Job: carry the rear axle of a tracked pool robot in its chassis, and close the slot through which the axle was slid in.

Distances are inward from the outer face of the chassis seat.
- Seat: bore 30 mm at its mouth, tapering by 0.6° a side. A slot 25.4 mm wide opens it toward the rear.
- Axle: an acetal journal, 24.0 mm across at -2.3 mm (outside the seat), widening to 24.4 mm at a collar whose face is at 17.8 mm. Outboard of -2.3 mm it goes on as a hexagon of 19 mm across flats.
- The track wheel's hub begins at -2.3 mm.
- Pull up to 190 N, forward; 60 rpm; thrust from either side.
- Runs in sandy water without grease and needs 0.3 mm of play for grit.
- Pushed in by hand from outside, after the axle. No screws.
- 80,000 a year.

The bushing slips over the hexagon and journal and into the seat, and so locks the axle in its slot. The track pulls forward, against the closed side of the seat, so the open slot carries no load.

At 190 N the mean pressure is 190/(24 x 19.5) = 0.4 MPa. HDPE takes that at this slow speed, runs against acetal without grease and does not swell in water.

The bore is 24.3 mm at the outer end and 24.7 mm at the inner one. It follows the journal's taper and keeps 0.3 mm of play throughout. The ends stand 0.3 mm short of wheel and collar, and serve as thrust faces. A flange 36 mm across and 2 mm thick stops on the seat.

A full cylinder pressed into a moulded seat would need close tolerances on both. Instead, twelve narrow ribs stand 0.02 mm proud of the seat in their middle and, being flat, up to 0.05 mm at their edges. Four of them face the slot; the other eight crush as the bushing goes in. The wall between them stays clear of the seat, so the press fit hardly closes the bore.

CAD program (CadQuery, mm):

```python
"""Rear bushing. Its axis is z, which runs outward from the robot's middle; the seat's outer face lies at z = 174."""

from math import radians, tan
import cadquery as cq

DRAFT = 0.6
PLAY = 0.3  # round everything that runs wet, for grit

CHEEK = 160  # outer face of the chassis' side wall, 14 inward of the seat's outer face
JOURNAL = 24
THRUST = 156.2
SEAT = 30
SEAT_END = 174

start, r = THRUST + PLAY, JOURNAL / 2 + PLAY / 2
bushing = (
    cq.Workplane("XZ")
    .polyline([
        (r + 0.2, start),
        (SEAT / 2 - 0.9, start),
        (SEAT / 2 - 0.75, SEAT_END),
        (SEAT / 2 + 3, SEAT_END),
        (SEAT / 2 + 3, SEAT_END + 2),
        (r, SEAT_END + 2),
    ])
    .close()
    .revolve(360, (0, 0, 0), (0, 1, 0))
)

# ribs round the seat, narrowing inward by the draft
rib_start = CHEEK - 1
rib_length = SEAT_END - rib_start
narrowing = 2 * rib_length * tan(radians(DRAFT))
rib = (
    cq.Workplane("XY", origin=(SEAT / 2 - 0.79, 0, rib_start))
    .rect(1.62 - narrowing, 1.8 - narrowing)
    .workplane(offset=rib_length)
    .rect(1.62, 1.8)
    .loft(ruled=True)
)
for a in range(15, 360, 30):
    bushing = bushing.union(rib.rotate((0, 0, 0), (0, 0, 1), a))

result = bushing
```
